- Purpose: grip a data cable's braid, pass a 125 N cable pull to the plug's housing, and earth the braid to it.
- Inside: a steel sleeve, 6.6 mm outside and 5.5 mm long, with the braid folded back over it. The braid is 0.25 mm thick and should be squeezed to 0.15 mm.
- Outside: a seat in the two housing halves, about 3 mm long, with flat faces 7.42 mm apart above and below the cable's axis. The other sides are clear to a hexagon 7.8 mm across flats. Ahead of the seat the housing is open.
- Behind the seat a wall with a 6.2 mm hole takes the pull.
- The housing is closed by small screws, which must not have to form this part.
- 200,000 a year; 0 to 70 °C.

The ring must deform once, stay put and conduct. Soft copper does all three, and tin keeps the contact faces from tarnishing. It is cut from stock tube, 8 × 0.4 mm, whose 7.2 mm bore passes over the loose braid at 6.6 + 2 × 0.25 = 7.1 mm.

A hexagon die closes it to 7.5 mm across flats with a round bore of 6.9 mm, which leaves the braid its 0.15 mm. Over the sleeve's 5.5 mm, at a friction of 0.2, 125 N needs 5.4 MPa of squeeze.

Two flats face the housing's seat, which presses 0.04 mm on each. That press makes the earth contact, and the die has already done the forming. Corners rounded by 2.3 mm follow from bending a tube. At 6 mm long the ring covers the sleeve, and its end face bears on the wall.

CAD program (CadQuery, mm):

```python
"""Crimp ring."""

import math

import cadquery as cq

RING_L = 6
RING_AF, RING_R, CRIMP_D = 7.5, 2.3, 6.9  # as it leaves the die: the braid, 0.25 thick, is squeezed to 0.15 on the sleeve

ring = (
    cq.Workplane("YZ")
    .polygon(6, RING_AF / math.cos(math.pi / 6))
    .extrude(RING_L)
    .edges("|X")
    .fillet(RING_R)
    .faces(">X")
    .workplane(origin=(0, 0, 0))
    .hole(CRIMP_D)
)

result = ring
```
